A walking robot's frame has two side beams. This part ties their ends, once at the front and once at the rear, 20 a year in all. Datum: the side beams' end faces, y outward; x from the middle; z from the beams' underside.
- Side beams: x 108 to 152 on each side, 66 high along the middle, where their underside is z 0; their end faces reach down to z −74. M6 threads at x ±116, z 8 and 58; 5 mm dowels, 5 proud, at x ±140, z 58. The beams' spacing varies by some tenths.
- Between them a leg swings ±30° about a level axis at y −60, z 18. Its front, flat from x −62 to 65 and bevelled back from there to 76, is 60 from that axis and reaches well above and below the beam. Its hip is bolted to one side beam's inner face by a round flange about the same axis, 120 across and 7 thick; a 2 mm cap of that diameter sits on the other side beam.
- Outside, sensors or a control panel are fixed by M5 screws at x ±72, z 28.
- Load: 100 N sideways at a foot 1.08 m below the hip.
- Top no higher than the side beams. Outdoor use.

The swinging leg shapes this beam. Leaning out by 30°, its front reaches y = (60 + 0.5 × 48)/0.866 − 60 = 37 at the beam's top edge. So the beam is a wall standing off in front of the leg, with a deep block at each end that meets the side beams.

The wall is 10 mm thick and its inner face lies at y 36. That would touch at the top, so the upper 26 mm are thinned to 4, which moves the face to 42 and leaves 5 mm. Lower down, where the M5 threads are, the full 10 mm stay.

The sideways foot puts 108 N m into the beam. The stepped wall has about 149,000 mm⁴, so the stress is 108,000 × 39/149,000 = 28 MPa.

One dowel finds a round hole, the other a slot 7 mm long, which takes up the spacing. The M6 heads are sunk in the end blocks, and pockets between them save weight. I mill it from 6061-T6 and anodise it; the same piece fits front and rear.

The hip's flange reaches y = 60 − 60 = 0, just where the end blocks begin. With plain faces the gap would be nil, and a flange a tenth too large would hold the beam off the side beams. So the blocks' faces are milled back by 1 mm from x 100 to 109, at both ends, which leaves 1 mm to the flange and to the cap opposite. From x 109 outward the blocks bear on the side beams.

The model, in OpenSCAD:

```openscad
// Cross beam, drawn as the front one in its place on the robot: the brief's y 0 is y -360 here and outward is -y; its z 0 is z 562.

$fn = 96;

CLEAR = 6.6;  // M6
SINK = 11;
DOWEL_OUT = 5;
DOWEL_HOLE = 5.03;
BEAM_OUT = 152;
BEAM_LOW = 562;
BEAM_TOP = 628;
BEAM_END = 360;
TIE_Z = [570, 620];
CROSS_DOWEL_X = 140;
CROSS_SLOT_L = 7;
CROSS_FRONT = 406;
CROSS_FLAT = 124;
CROSS_SCREW_X = 116;
CROSS_GRIP = 16;
CROSS_STEP = 26;
FLANGE_GAP = 1;  // the end blocks stand back from the hip's flange and cap, as far out as this x
FLANGE_GAP_X = 109;
BRACKET_SCREW_X = 72;
BRACKET_SCREW_Z = 590;
eps = 0.01;

wall = CROSS_FRONT - 10;
lane = 100;
lane_r = 10;
arc_steps = 24;

half = concat(
    [
        [CROSS_FLAT, -CROSS_FRONT],
        [BEAM_OUT, -BEAM_END - 4],
        [BEAM_OUT, -BEAM_END],
        [FLANGE_GAP_X, -BEAM_END],
        [FLANGE_GAP_X, -BEAM_END - FLANGE_GAP],
        [lane, -BEAM_END - FLANGE_GAP]
    ],
    [for (i = [0 : arc_steps])
        let (a = -90 * i / arc_steps)
        [lane - lane_r + lane_r * cos(a), -wall + lane_r + lane_r * sin(a)]]
);

// Holes along +y from the points.
module drill(points, d, depth) {
    for (p = points)
        translate([p[0], p[1] - eps, p[2]])
            rotate([-90, 0, 0])
                cylinder(d = d, h = depth + eps);
}

// Holes for socket head screws that leave the length grip under the head.
module counterbore(points, through, grip) {
    drill(points, CLEAR, through + eps);
    drill(points, SINK, through - grip);
}

module window(a, b, radius) {
    translate([a[0] + radius, b[0] + radius])
        offset(r = radius)
            square([a[1] - a[0] - 2 * radius, b[1] - b[0] - 2 * radius]);
}

// Cuts a profile of x and z into the beam's end face, along -y.
module end_cut(depth) {
    translate([0, -BEAM_END + eps, 0])
        rotate([90, 0, 0])
            linear_extrude(depth + eps)
                children();
}

difference() {
    translate([0, 0, BEAM_LOW])
        linear_extrude(BEAM_TOP - BEAM_LOW)
            polygon(concat(half, [for (i = [len(half) - 1 : -1 : 0]) [-half[i][0], half[i][1]]]));

    // the centre leg leans in here
    translate([0, 0, BEAM_TOP - CROSS_STEP])
        linear_extrude(CROSS_STEP + eps)
            window([10 - lane, lane - 10], [4 - CROSS_FRONT, -BEAM_END], 9);

    for (s = [0, 1])
        mirror([s, 0, 0])
            end_cut(34)
                window([lane + 4, CROSS_FLAT + 4], [TIE_Z[0] + 8, TIE_Z[1] - 8], 7);

    counterbore([for (s = [-1, 1], z = TIE_Z) [s * CROSS_SCREW_X, -CROSS_FRONT, z]],
                CROSS_FRONT - BEAM_END, CROSS_GRIP);

    end_cut(DOWEL_OUT + 1)
        translate([CROSS_DOWEL_X, TIE_Z[1]])
            circle(d = DOWEL_HOLE);

    // the other side beam's dowel finds a slot, which takes up the side beams' spacing
    end_cut(DOWEL_OUT + 1)
        translate([-CROSS_DOWEL_X, TIE_Z[1]])
            hull()
                for (s = [-1, 1])
                    translate([s * (CROSS_SLOT_L - DOWEL_HOLE) / 2, 0])
                        circle(d = DOWEL_HOLE);

    drill([for (s = [-1, 1]) [s * BRACKET_SCREW_X, -CROSS_FRONT, BRACKET_SCREW_Z]],
          5, CROSS_FRONT - wall + eps);
}
```
